Please design the metal centre of a warehouse robot's drive wheel. Measure along the axle from the shaft's shoulder.

The shaft seat is 30 mm k6 and ends at 39 mm. Its key is 8 mm wide and 32 mm long with round ends, and stands 3 mm proud. A 44 mm end washer and an M10 bolt clamp the wheel against the 35 mm shoulder.

A polyurethane tread is moulded on afterwards: 200 mm outside, 45 mm wide and 8 mm thick, with its middle at 34.5 mm. It mustn't creep sideways when the robot turns on the spot.

The wheel carries up to 2.5 kN, and the brake can put 90 Nm on it. It runs indoors on concrete that is wet-cleaned. We need 600 a year. The wheel is changed by hand in the customer's workshop.

At 600 a year, a sand-casting pattern pays where turning a 184 mm disc from solid would waste most of the metal. Cast iron is stiff, cheap and easy to machine.

A 10 mm web joins the hub and rim. The mould parts at its middle, and the hub and rim have 3° of draft both ways from it. Fillets of 4 mm ease the corners.

The hub is 60 mm across at the web and 40 mm long, 1 mm longer than the shaft seat, so the washer clamps the hub and not the shaft. The keyway runs right through for broaching. At 90 Nm the key's force is 90/0.015 = 6 kN. On its 24 mm straight length and 3 mm of height, that is 83 MPa, which iron bears easily in compression.

The bore is H7, so on the k6 seat it can be up to 0.015 mm tight. Such a wheel won't come off by hand, and a plain hub would give a puller no hold. So the hub's outer face has two M6 threads, 15 mm deep, on a 45 mm circle and square to the keyway. Once the bolt and washer are off, a small puller draws the wheel off against the shaft's end, with a pad over the bolt's thread.

The rim is turned to 184 mm, with its width from 12 to 57 mm. Two grooves, 5 mm wide and 1.5 mm deep, fill with polyurethane and key the tread against side loads.

CAD program (build123d, mm):

```python
"""Wheel centre."""

import math
from build123d import *

TRACK, WHEEL_D, WHEEL_W, TREAD = 585, 200, 45, 8
HUB_X, HUB_D, HUB_L, WHEEL_SEAT = 258, 60, 40, 30  # 30 H7/k6 seat
RIM_Z, RIM_T, WEB_Z, WEB_T = TRACK / 2 - WHEEL_W / 2 - HUB_X, 8, 24, 10  # along the wheel's axis, but the rim's thickness is radial
RIM_GROOVES, RIM_GROOVE = (-9, 9), (5, 1.5)  # they key the tread against side loads
KEY_W = 8
KEYWAY_TO = 18.3
PULLER_YS, PULLER_TAP = (-22.5, 22.5), 15  # M6 threads in the hub's outer face, square to the keyway


def wheel_section(stock=0):
    """Half the section of the wheel's casting, with stock on the faces that are turned. Hub and rim have 3 degrees of draft from the web."""
    rim, hub, draft = WHEEL_D / 2 - TREAD, HUB_D / 2, math.tan(math.radians(3))
    web, ends, faces = (WEB_Z - WEB_T / 2, WEB_Z + WEB_T / 2), (-stock, HUB_L + stock), (RIM_Z - stock, RIM_Z + WHEEL_W + stock)
    halves = [[(0, e), (hub - draft * abs(e - w), e), (hub, w), (rim - RIM_T - 1, w), (rim - RIM_T - 1 + draft * abs(f - w), f), (rim + stock, f)] for w, e, f in zip(web, ends, faces)]
    parting = [(rim + stock + draft * WEB_Z, WEB_Z)] if stock else []
    with BuildSketch(Plane.XZ) as section:
        Polygon(*halves[0], *parting, *reversed(halves[1]), align=None)
        fillet(section.vertices().filter_by(lambda v: round(v.Y, 3) in web), 4)
    return section.sketch


def rim_keys(middle, mode):
    """The rim's grooves, or the tread's ribs that fill them."""
    with BuildSketch(Plane.XZ) as keys:
        with Locations(*[(WHEEL_D / 2 - TREAD, middle + z) for z in RIM_GROOVES]):
            Rectangle(RIM_GROOVE[1], RIM_GROOVE[0], align=(Align.MAX, Align.CENTER))
    revolve(keys.sketch, Axis.Z, mode=mode)


with BuildPart() as centre:
    revolve(wheel_section(), Axis.Z)
    rim_keys(RIM_Z + WHEEL_W / 2, Mode.SUBTRACT)
    Hole(WHEEL_SEAT / 2)
    chamfer(centre.edges(Select.LAST).filter_by(GeomType.CIRCLE), 1)
    Box(KEYWAY_TO, KEY_W, HUB_L, align=(Align.MIN, Align.CENTER, Align.MIN), mode=Mode.SUBTRACT)
    with Locations(*[(0, y, HUB_L) for y in PULLER_YS]):  # a puller's screws
        Hole(3, PULLER_TAP)

result = centre.part
```
